- Job: shut a rod seal into a cylinder head, and take the blow when the piston reaches the end of its stroke.
- Head, aluminium: a pocket 9.0 mm across and 2.7 mm deep. Behind its shoulder lies the seal's own pocket, 7.5 mm across.
- Seal: a U-cup whose lips face this part and need the air pressure on them.
- Rod: 4.45 mm, sliding through. The head guides it behind the seal, so nothing here may rub.
- Stop: a washer on the rod, 7 mm outside, lands on this part with about 25 N.
- It must stay in without screws, and a fitter shouldn't have to look which way round it goes.
- Dry air, up to 207 kPa.

A plain turned brass ring does both jobs. It is 9.03 mm outside, a 0.03 mm press in the pocket, and the stop washer's blows drive it further onto its shoulder. At 2.7 mm long it ends flush with the head.

The 4.7 mm bore clears the rod by 0.125 mm a side. That keeps the ring from rubbing and lets air through to the seal's lips, yet the opening is far too small for the seal to come out. All four edges have the same 0.3 mm chamfer, so either end can go in first. The washer then meets a flat ring from 5.3 to 7 mm, about 16 mm², which sees only 1.5 MPa.

Outside and bore are cut in one chucking, so the clearance stays even round the rod.

The model, in FreeCAD:

```python
"""Gland ring. Pressed onto a shoulder in the head, either way round; it shuts the rod seal in, stops the piston and stays clear of the rod"""

import FreeCAD as App
import Part
from FreeCAD import Vector

LEAD_IN = 0.3
GLAND_RING, GLAND_PRESS = (4.7, 9, 2.7), 0.03  # (bore, outside, length)


def barrel(d, z0, z1):
    return Part.makeCylinder(d / 2, z1 - z0, Vector(0, 0, z0))


bore, outside, length = GLAND_RING[0], GLAND_RING[1] + GLAND_PRESS, GLAND_RING[2]
gland = barrel(outside, 0, length).cut(barrel(bore, 0, length))
gland = gland.makeChamfer(LEAD_IN, [e for e in gland.Edges if isinstance(e.Curve, Part.Circle)])

result = gland
Part.show(result)
```
